- Leads a drone's detachable tail into its booms, and guards the end of the carbon tube that it sits on.
- Tail tube: 18 mm square outside, 16 mm square inside, outer edges chamfered 0.5. The pilot is glued into its front end.
- Boom tube: 18.1 mm square inside. The tail tube slides 160 mm into it on the same axis and bears on its flats.
- Datum: the tail tube's end face, on its axis. Ahead of it the bore is free for at least 10 mm.
- Two such tubes, 884 mm apart, go in at the same time, pushed by hand in the field, often with grit about.
- Bears nothing in flight; every gram sits far aft.
- 120 a year.

With two tubes to find at once, the lead-in matters most. A round head does it, whichever way it is turned when glued, and it can be turned and parted off from bar in one set-up. Aluminium 6061 takes knocks that would split the end of a carbon tube.

The head is 4 mm long and 17.7 across. That is smaller than the 18 mm tube, so the tube's flats do the bearing and the head never does. A 1.2 mm cone brings its front down to 15.3, which finds the 18.1 mm bore from up to 1.4 mm off centre. The tube's corners stay uncovered and rely on their own chamfer.

The shank is 15.8 across, for 0.1 mm of glue at the flats, and 12 long. Its end has a 0.5 mm chamfer, to start it in the tube. A 12 mm bore right through saves about 5 g on each piece.

The model, in CadQuery:

```python
"""Tail pilot. Its cone finds the boom's tube and guards the tail tube's end. It bears nothing in flight."""

import cadquery as cq

GLUE = 0.1  # bond line
LEAD_IN = 0.5  # chamfer on spigots, seats and shaft ends
TAIL_BORE = 16
PILOT_D, PILOT_HEAD, PILOT_CONE, PILOT_SHANK, PILOT_BORE = 17.7, 4, 1.2, 12, 12  # on the tail tube's end
PILOT_SHANK_D = TAIL_BORE - 2 * GLUE

r, shank = PILOT_D / 2, PILOT_SHANK_D / 2
pilot = (
    cq.Workplane("XZ")
    .polyline([
        (PILOT_BORE / 2, -PILOT_HEAD),
        (r - PILOT_CONE, -PILOT_HEAD),
        (r, PILOT_CONE - PILOT_HEAD),
        (r, 0),
        (shank, 0),
        (shank, PILOT_SHANK - LEAD_IN),
        (shank - LEAD_IN, PILOT_SHANK),
        (PILOT_BORE / 2, PILOT_SHANK),
    ])
    .close()
    .revolve(360, (0, 0, 0), (0, 1, 0))
)

result = pilot
```
